Two of these make the fork that holds the tail of a robot's elbow actuator, one on each side of its 25 mm wide eye. They stand on the front face of a 40 mm square aluminium tube; from that tube's centre, the 12.65 mm pin is 43 mm ahead and 12 mm below. The actuator's 4.4 kN push is shared by both and presses each back toward the tube and upward, at 19 to 39° from the arm's length as the elbow moves, and the actuator's wide housing begins 20 mm from the pin's centre. The arm works outdoors, and 40 are needed a year.

Each lug takes 2.2 kN, mostly as compression into the tube. At 39° the parts are 1.7 kN back and 1.4 kN up. About the middle of the 38 mm joint the moment is 1.38 × 23 − 1.71 × 11 = 13 N·m. On 8 × 38 mm that gives 7 MPa of bending and 6 MPa of direct pressure, low enough for welded 5052.

The lug is 8 mm plate, welded to the tube's front face. A small step hooks 2 mm under the tube and sets its height. The nose is rounded and ends 14 mm ahead of the pin, inside the 20 mm that the actuator's housing leaves, with over 7 mm of metal around the hole.

The outline is laser-cut and tumbled. The 12.7 mm holes of both lugs are reamed in line after welding, because the heat moves them and the pin must pass through both.

CAD program (build123d, mm):

```python
"""Elbow lug. x runs along the arm from the shoulder's axis, and z up from it; the square tube's centre is at x = 269, z = 40."""

from build123d import *

X = Vector(1, 0, 0)
Y = Vector(0, 1, 0)
CUT = Mode.SUBTRACT
ELBOW_TAIL_PIN = (312, 28)
PIN = 12.7
LUG_T = 8


def on(at, z, x=None):
    """A place at a point, with its z along a direction."""
    z = Vector(z).normalized()
    return Plane(Vector(at), x_dir=x or (Y if abs(z.X) > 0.99 else X - z * z.X), z_dir=z).location


def xz(p, y=0):
    return Vector(p[0], y, p[1])


def outline(*corners):
    """A sketch through corners (x, y) or (x, y, radius)."""
    flat = [c[:2] for c in corners]
    area = sum(a[0] * b[1] - a[1] * b[0] for a, b in zip(flat, flat[1:] + flat[:1]))
    with BuildSketch() as sketch:
        Polygon(*(flat if area > 0 else flat[::-1]), align=None)
        for c in corners:
            if len(c) > 2:
                fillet(sketch.vertices().sort_by_distance((c[0], c[1], 0))[0], c[2])
    return sketch.sketch


def along_y(sketch, y0, y1, mode=Mode.ADD):
    extrude(Plane.XZ.offset(-y0) * sketch, y1 - y0, dir=Y, mode=mode)


def bosses(points, way, d, length, mode=Mode.ADD):
    with Locations(*[on(p, way) for p in points]):
        Cylinder(d / 2, length, align=(Align.CENTER, Align.CENTER, Align.MIN), mode=mode)


def holes(points, way, d, depth=None):
    """Holes from points along way; right through the piece if no depth is given."""
    if depth:
        bosses(points, way, d, depth, CUT)
    else:
        bosses([Vector(p) - Vector(way) * 1000 for p in points], way, d, 2000, CUT)


with BuildPart() as lug:
    along_y(outline((289, 58), (289, 20), (287, 20), (287, 13), (326, 13, 14), (326, 38, 12)), -LUG_T / 2, LUG_T / 2)
    holes([xz(ELBOW_TAIL_PIN)], Y, PIN)

result = lug.part
```
